- Forms the top joint of a cryopump's vacuum case. The cold head bolts on here and can be taken off. Heights are from this part's upper face.
- Below: an unmachined 304L pipe, 101.6 mm outside, 3 mm wall, ends 8 mm under the datum. The joint must be vacuum tight.
- Above: the head's flange, 158 mm across and 8 mm thick, with a spigot 95.8 mm across and 5 mm long. It has eight 5.5 mm holes for M5 x 25 screws on a 144 mm circle, at 30° and 60° in each quarter.
- An FKM O-ring, 96 x 3 mm, lies round the spigot and needs 20 to 28% squeeze.
- Loads: atmosphere outside, or up to 20 kPa gauge inside during warm-up. The pump works in any attitude and weighs at most 55 kg.
- 1e-9 mbar inside, 70 °C at most.
- 300 a year.

The ring has to take a weld on one side and a seal on the other. It is turned from 304L, which welds to the pipe and suits high vacuum.

The weld socket is 102.6 mm across and 6 mm deep, so the pipe enters as bought with 1 mm of play. The O-ring seat is 104 mm across and 2.3 mm deep, which squeezes the 3 mm cord by 0.7 / 3 = 23%. The head's spigot forms the seat's inner wall, and atmosphere presses the ring against it. A 96 mm bore centres the spigot.

At 14 mm thick, 5.7 mm of metal remains between socket and seat. The M5 threads run right through, which is harmless because they lie outside the seal.

Vacuum pulls the joint shut. At worst, 20 kPa on 8,495 mm² gives 170 N and the head's weight less than 540 N, which is little for eight M5 screws, even when a tipped head loads some more than others.

The part in FreeCAD (millimetres):

```python
"""Neck flange. z = 0 is its lower face; the upper face, from which the brief takes heights, is at z = 14."""

from math import cos, radians, sin

import FreeCAD as App
import Part
from FreeCAD import Vector


def polar(radius, angle):
    return radius * cos(radians(angle)), radius * sin(radians(angle))


def circle(radius, angles):
    return [polar(radius, a) for a in angles]


CROSS = range(0, 360, 90)
EIGHT = [a + b for a in CROSS for b in (30, 60)]
NECK_D = 101.6
NECK_SOCKET = 6
HEAD_FLANGE_D = 158
NECK_FLANGE_T = 14
NECK_HOLES = circle(72, EIGHT)
WELD_PLAY = 1  # on the diameter: the pipe goes in unmachined, centred by the welding fixture

flange = Part.makeCylinder(HEAD_FLANGE_D / 2, NECK_FLANGE_T)

# Bore, with the neck's socket below and a recess on top
flange = flange.cut(Part.makeCylinder(96 / 2, NECK_FLANGE_T))
flange = flange.cut(Part.makeCylinder((NECK_D + WELD_PLAY) / 2, NECK_SOCKET))
flange = flange.cut(Part.makeCylinder(104 / 2, 2.3, Vector(0, 0, NECK_FLANGE_T - 2.3)))

holes = [Part.makeCylinder(5 / 2, NECK_FLANGE_T, Vector(x, y, 0)) for x, y in NECK_HOLES]
flange = flange.cut(holes)

result = flange
Part.show(result)
```
